Links a robot's elbow to its tool head. Origin: elbow axis, at the floor of the fork in which it swings.
- Fork: 80 mm high at the axis.
- Elbow shaft: 30 mm seat with a flat 13.5 mm off axis at height 30. The link stands on a 35 mm collar whose top is at 6.
- Tool head: upright face at x = 99.9, centred on y = −85.5, from −60 to 76 high. Four M6 at ±26 from that centre, heights −47 and 61; two 6 mm dowels at ±14, height −14.
- Two curved sensor strips on the hub, radius 38, heights 48 to 76, each on two M4: one at 214° and 230° from the x axis, height 56.5, the other at −16° and −32°, height 62.
- A rubber stop meets the link's side 38 mm off the axis and 42 mm out, with 4.5 kN.
- A clamp for four lines sits above the tool head's joint, on two M4 at x = 93.4, ±18.5 from the tool head's centre, height 76.
- Carries 6 kg at 250 mm; 60 N m peak.
- 400 a year.

The tool head's face is offset to one side and hangs below the fork's floor, so the link is a cranked neck between a round hub and a tall flange. A sand casting in A356 gives that shape lightly at 400 a year. It is parted at the top of the neck, with 1.5° of draft.

The hub is 80 mm across and 72 mm high, which leaves 4 mm above and below in the fork. It is slit on one side and closed on the shaft by two M8 screws; a set screw on the flat fixes the angle. A shallow recess underneath takes the collar. Its upper part is milled to 76 mm for the sensor strips.

The neck is hollow from below, with a roof of 7 mm. Its straight flank is where the stop lands. A gusset runs down the flange to support the lower screws. The flange is milled flat and dowelled, so the tool head goes back in the same place.

CAD program (CadQuery, mm):

```python
"""Outer link. The origin is on the elbow axis at the level of the robot's floor; the fork's floor, from which the brief counts heights, is at z = 476."""

import math
import cadquery as cq

DOWN = (0, 0, -1)
EAST = (1, 0, 0)
WEST = (-1, 0, 0)
PITCH = {4: 0.7, 8: 1.25}
CLEAR = {6: 6.6, 8: 9}


def polar(r, angle, *z):
    return (r * math.cos(math.radians(angle)), r * math.sin(math.radians(angle)), *z)


# holes: spots, way, diameter, depth, and the diameter and depth of a counterbore or thread
def tapped(spots, way, m, length):
    pitch = PITCH[m]
    return spots, way, round(m - pitch + 0.01, 1), length + 3 * pitch, (m, length)


OUTER_LENGTH = 250
ELBOW_SWING = 160
CRANK = 180 - ELBOW_SWING  # folded right in, the tool head lies parallel to the inner link
TOOL_AT = polar(OUTER_LENGTH, -CRANK)
DRAFT, LEAD_IN, SLIT = 1.5, 0.5, 1.6
OVERRUN_Z, HOME_Z = 528, 538
HUB_D, HUB_BOTTOM, HUB_TOP, NECK_HALF, NECK_TOP, NECK_WALL, NECK_POCKET = 80, 480, 552, 38, 522, 7, 88
HUB_SEAT, HUB_RECESS, HUB_LEDGE = 30, 37, HUB_BOTTOM + 2  # the hub stands on a collar in this recess
TOOL_HEAD_BOTTOM = 416
TOOL_HEAD_LENGTH = 135
DECK_Z = 552
FLANGE_X, FLANGE_T, FLANGE_HALF, FLANGE_STOCK = TOOL_AT[0] - TOOL_HEAD_LENGTH, 10, 36, 4.5
FLANGE_BOLTS, FLANGE_DOWELS = [(y, z) for y in (-26, 26) for z in (429, 537)], [(-14, 462), (14, 462)]
HUB_SCREW_Y, HUB_SCREW_Z, HUB_SCREW_SEAT = 24, (495, 520), -12
HUB_CLAMP_HOLES = ([(-38, HUB_SCREW_Y, z) for z in HUB_SCREW_Z], EAST, CLEAR[8], 38, (14, 38 + HUB_SCREW_SEAT))
HUB_CLAMP_THREADS = tapped([(0, HUB_SCREW_Y, z) for z in HUB_SCREW_Z], EAST, 8, 38)
HUB_SET_SCREW = tapped([(-HUB_D / 2, 0, 506)], EAST, 8, 28)
DOG_SEAT = 76
DOG_SEAT_Z = NECK_TOP + 1
STRAIGHT_DOG = ((214, 230), OVERRUN_Z + 4.5)
FOLD_DOG = ((-16, -32), HOME_Z)
HUB_DOGS = [tapped([polar(DOG_SEAT / 2, a, z)], polar(-1, a, 0), 4, 10) for screws, z in (STRAIGHT_DOG, FOLD_DOG) for a in screws]
LINE_CLAMP_X = FLANGE_X - 6.5
LINE_CLAMP_HOLES = tapped([(LINE_CLAMP_X, TOOL_AT[1] + y, DECK_Z) for y in (-18.5, 18.5)], DOWN, 4, 8)


def neck_outline(inset):
    """The cranked neck of the outer link: tangents from the hub to the flange."""
    r, x = NECK_HALF - inset, FLANGE_X - 6 - inset
    corners = [(x, TOOL_AT[1] - FLANGE_HALF + 3 + 2.4 * inset), (x, TOOL_AT[1] + FLANGE_HALF - 3 - 0.4 * inset)]
    touch = [polar(r, math.degrees(math.atan2(y, x) + s * math.acos(r / math.hypot(x, y)))) for (x, y), s in zip(corners, (-1, 1))]
    return [touch[0], *corners, touch[1]]


FLANGE_HOLES = ([(FLANGE_X - FLANGE_T - FLANGE_STOCK, TOOL_AT[1] + y, z) for y, z in FLANGE_BOLTS], EAST, CLEAR[6], FLANGE_T + FLANGE_STOCK + 1, (12, FLANGE_STOCK))
FLANGE_DOWEL_HOLES = ([(FLANGE_X, TOOL_AT[1] + y, z) for y, z in FLANGE_DOWELS], WEST, 6, 15, None)


def plan(outline):
    return cq.Face.makeFromWires(outline.val())


def spun(points):
    """Revolves a half section of (radius, z)."""
    return cq.Workplane("XZ").polyline(points).close().revolve(360, (0, 0, 0), (0, 1, 0))


def tapered(face, z, to):
    """A plan extruded up or down from a parting at z, with draft."""
    normal = face.normalAt()
    solid = cq.Solid.extrudeLinear(face, normal * abs(to - z), DRAFT)
    if normal.z * (to - z) < 0:
        solid = solid.mirror("XY")
    return cq.Workplane(obj=solid.moved(cq.Location(cq.Vector(0, 0, z))))


def drill(body, *kinds):
    for spots, way, d, depth, wide in kinds:
        points = [(0, depth + 0.3 * d), (d / 2, depth)]
        if wide:
            points += [(d / 2, wide[1]), (wide[0] / 2, wide[1])]
        tool = spun(points + [(points[-1][0], -0.4), (0, -0.4)]).val()
        for spot in spots:
            place = cq.Location(cq.Plane(origin=spot, normal=way))
            body = body.cut(cq.Workplane(obj=tool.moved(place)))
    return body


def neck_pocket():
    """The plan of the pocket: between the neck's walls, from the hub out to NECK_POCKET."""
    outline = neck_outline(NECK_WALL + 1)
    r, near, far = NECK_HALF - NECK_WALL - 1, HUB_D / 2 - 3, NECK_POCKET
    low, high = (math.degrees(math.atan2(y, x)) for x, y in (outline[0], outline[-1]))
    inner, outer = (math.degrees(math.acos(r / reach)) for reach in (near, far))
    middle = (low + high) / 2
    face = plan(
        cq.Workplane()
        .moveTo(*polar(near, low + inner))
        .lineTo(*polar(far, low + outer))
        .threePointArc(polar(far, middle), polar(far, high - outer))
        .lineTo(*polar(near, high - inner))
        .threePointArc(polar(near, middle), polar(near, low + inner))
        .close()
    )
    return face.fillet2D(5, face.Vertices())


def outer_link_blank():
    y, back, front = TOOL_AT[1], FLANGE_X - FLANGE_T - FLANGE_STOCK, FLANGE_X + FLANGE_STOCK
    flange = plan(cq.Workplane().polyline([(back, y - FLANGE_HALF), (front, y - FLANGE_HALF), (front, y + FLANGE_HALF), (back, y + FLANGE_HALF)]).close())
    flange = flange.fillet2D(4, [v for v in flange.Vertices() if v.X < FLANGE_X])
    hub = plan(cq.Workplane().circle(HUB_D / 2))
    neck = plan(cq.Workplane().polyline(neck_outline(0)).close())
    blank = (
        tapered(hub, NECK_TOP, HUB_TOP)
        .union(tapered(hub, NECK_TOP, HUB_BOTTOM))
        .union(tapered(neck, NECK_TOP, HUB_BOTTOM))
        .union(tapered(flange, NECK_TOP, DECK_Z))
        .union(tapered(flange, NECK_TOP, TOOL_HEAD_BOTTOM))
    )
    # pocket under the neck, and a gusset down the flange
    blank = blank.cut(tapered(neck_pocket(), HUB_BOTTOM - 1, NECK_TOP - NECK_WALL))
    x = FLANGE_X - FLANGE_T + 2
    gusset = cq.Solid.makeLoft([
        cq.Workplane("XY", origin=(x - reach / 2, y, z)).rect(reach, 2 * half).val()
        for reach, half, z in ((5, 3.5, 428), (26, 5, HUB_BOTTOM + 2))
    ])
    return blank.union(cq.Workplane(obj=gusset))


dog_seat = cq.Workplane("XY", origin=(0, 0, DOG_SEAT_Z)).circle(HUB_D / 2 + 2).circle(DOG_SEAT / 2).extrude(HUB_TOP + 5 - DOG_SEAT_Z)
flange_face = cq.Workplane().box(10, 110, HUB_TOP - TOOL_HEAD_BOTTOM + 10, centered=False).translate((FLANGE_X, -140, TOOL_HEAD_BOTTOM - 5))
hub_bore = spun([
    (0, HUB_TOP + 1),
    (HUB_SEAT / 2 + LEAD_IN, HUB_TOP + 1),
    (HUB_SEAT / 2 + LEAD_IN, HUB_TOP),
    (HUB_SEAT / 2, HUB_TOP - LEAD_IN),
    (HUB_SEAT / 2, HUB_BOTTOM - 2),
    (0, HUB_BOTTOM - 2),
])
slit = cq.Workplane().box(SLIT, HUB_D - 8, HUB_TOP - HUB_BOTTOM + 10, centered=False).translate((-SLIT / 2, 8, HUB_BOTTOM - 5))
recess = cq.Workplane("XY", origin=(0, 0, HUB_BOTTOM - 1)).circle(HUB_RECESS / 2).extrude(HUB_LEDGE - HUB_BOTTOM + 1)

link = outer_link_blank().cut(dog_seat).cut(flange_face).cut(hub_bore).cut(slit).cut(recess)
link = drill(link, HUB_CLAMP_HOLES, HUB_CLAMP_THREADS, HUB_SET_SCREW, *HUB_DOGS, LINE_CLAMP_HOLES, FLANGE_HOLES, FLANGE_DOWEL_HOLES)

result = link
```
